- Carries one long edge of an electronics tray inside a sealed steel hull, and leads the tray's heat into the hull wall. There is no fan.
- Datum: the wall's inner face, the tray's underside and the middle of the tray's length.
- Wall: 4.76 mm S355, flat and upright. No hole may pass through it.
- Tray: 3.04 mm aluminium, 428 mm long, with its edge 8.2 mm from the wall. Four M5 screws come down from above, 15.2 mm from the wall, at ±62 and ±186 mm.
- A battery is lifted out past the ledge. Its side is 25.2 mm from the wall.
- Load: about 50 N down, half of a 3.5 kg tray at 3 g; about 190 N up, half of the tray and of the 9.5 kg battery that it holds down, also at 3 g. Heat: up to 40 W.
- 400 a year.

The ledge must fit between the wall and a battery that passes 25.2 mm away. A flat bar 22 mm wide leaves 3 mm for the battery and still gives the tray almost 14 mm to lie on.

It is laser-cut from 6.35 mm S235 plate, which welds readily to the hull, so nothing pierces the wall. The thickness gives the M5 screws more than one diameter of thread, and the holes go right through. They lie 4.1 mm off the bar's middle, toward the free edge, because the tray's screws are there.

At 400 mm the ledge supports nearly the whole tray and has a wide section for heat. For 40 W over 15 mm of steel, 40 × 0.015 / (50 × 0.00254) gives a drop of about 5 K. Neither load is much for this section.

The model, in build123d:

```python
"""Tray ledge. Welded along the hull's side; a tray lies on two, and gives them its heat.

The origin is the middle of the bar's underside: the wall's face is at x = 11.1, and the tray lies on z = 6.35."""

from build123d import *

WELD_GAP = 0.1
PLATE = 4.76
WALL_X = 170
LEDGE_W, LEDGE_T, LEDGE_L, TRAY_SCREW_X = 22, 6.35, 400, 150
LEDGE_X, LEDGE_SCREWS = WALL_X - PLATE - WELD_GAP - LEDGE_W / 2, (-186, -62, 62, 186)
UP, DOWN = (Align.CENTER, Align.CENTER, Align.MIN), (Align.CENTER, Align.CENTER, Align.MAX)


def level(z):
    return Plane.XY.offset(z)


def holes(face, points, d, depth):
    with Locations(face):
        with Locations(*points):
            Cylinder(d / 2, depth, align=DOWN, mode=Mode.SUBTRACT)


with BuildPart() as ledge:
    Box(LEDGE_W, LEDGE_L, LEDGE_T, align=UP)
    holes(level(LEDGE_T), [(TRAY_SCREW_X - LEDGE_X, y) for y in LEDGE_SCREWS], 5, LEDGE_T)

result = ledge.part
```
